Lifts a moving carriage's dust strip over the table floor, without scratching or kinking it.

- Datum: top of the slider at the carriage's centre; x outward along the travel.
- Slider top: 28 mm wide, ends at x = 36, M3 threads 7 mm deep at x = 30.5, y = ±7.
- Table floor: ends at x = 22, 7 mm high. Outside it, the opening is 50.6 mm wide.
- Strip: 40 mm wide, 0.15 mm thick spring steel. Its underside runs level at height 7.5 and bends down from x = 24.65 to an 18° slope, at 40 mm radius.
- Sliding at 200 mm/s, eight hours a day, dry, with some dust.
- Nothing hard may touch the strip.
- One at each end of the carriage: 1,200 a year.

Spring steel slides here all day without oil, so the ramp is acetal, which is slippery and softer than the strip. At 1,200 a year it is milled from bar, without a mould.

The top is one arc of 39.97 mm radius, a hair inside the strip's own bend. It carries the strip along its length instead of on an edge. The crest is 7.5 mm high. At the outer end the ramp is 5.5 mm high, and its slope there is the 18° at which the strip leaves.

The block runs from x = 22.5, just clear of the table floor, to 37. Its 38 mm width supports nearly the whole strip. The M3 heads sit on 2.5 mm of acetal and end about 1 mm below the arc, so steel never meets steel.

The model, in build123d:

```python
"""Strip ramp."""

from math import radians, tan
from build123d import *

BODY_H = 72
CLEARANCE = {3: 3.4, 4: 4.5, 5: 5.5}
COUNTERBORE = {3: 6.0, 4: 7.5, 5: 9.4}
CARRIAGE_Z = (73, 90)
STRIP_T = 0.15
HUMP_H, HUMP_X, HUMP_ANGLE, HUMP_R = 8.5, 31, 18, 40  # the strip's way through the carriage
SHOE_W, SHOE_R = 38, HUMP_R - 0.03  # the ramp's width, and the radius of its top
RAMP_X = (22.5, 37)
RAMP_SCREW_X = 30.5
RAMP_SCREW_Y = 7
RAMP_SEAT = 2.5
RAMP_SCREWS = [(x, y) for x in (-RAMP_SCREW_X, RAMP_SCREW_X) for y in (-RAMP_SCREW_Y, RAMP_SCREW_Y)]
HUMP_TANGENT = (HUMP_R + STRIP_T / 2) * tan(radians(HUMP_ANGLE / 2))
RAMP_CENTRE = (HUMP_X - HUMP_TANGENT, BODY_H + HUMP_H - HUMP_R - CARRIAGE_Z[0])
DOWN = (Align.CENTER, Align.CENTER, Align.MAX)


def drilled(diameter, depth):
    Cylinder(diameter / 2, depth, align=DOWN, mode=Mode.SUBTRACT)


def shoe_section(span, centre, height):
    """A block from z = 0 upward or downward, cut off by the arc that the strip slides on."""
    with BuildSketch(Plane.XZ) as section:
        with Locations((sum(span) / 2, height / 2)):
            Rectangle(span[1] - span[0], abs(height))
        with Locations(centre):
            Circle(SHOE_R, mode=Mode.INTERSECT)
    return section.sketch


with BuildPart() as ramp:
    extrude(shoe_section(RAMP_X, RAMP_CENTRE, HUMP_H), SHOE_W / 2, both=True)
    with Locations(*[(x, y, HUMP_H) for x, y in RAMP_SCREWS if x > 0]):
        drilled(CLEARANCE[3], HUMP_H)
        drilled(COUNTERBORE[3], HUMP_H - RAMP_SEAT)

result = ramp.part
```
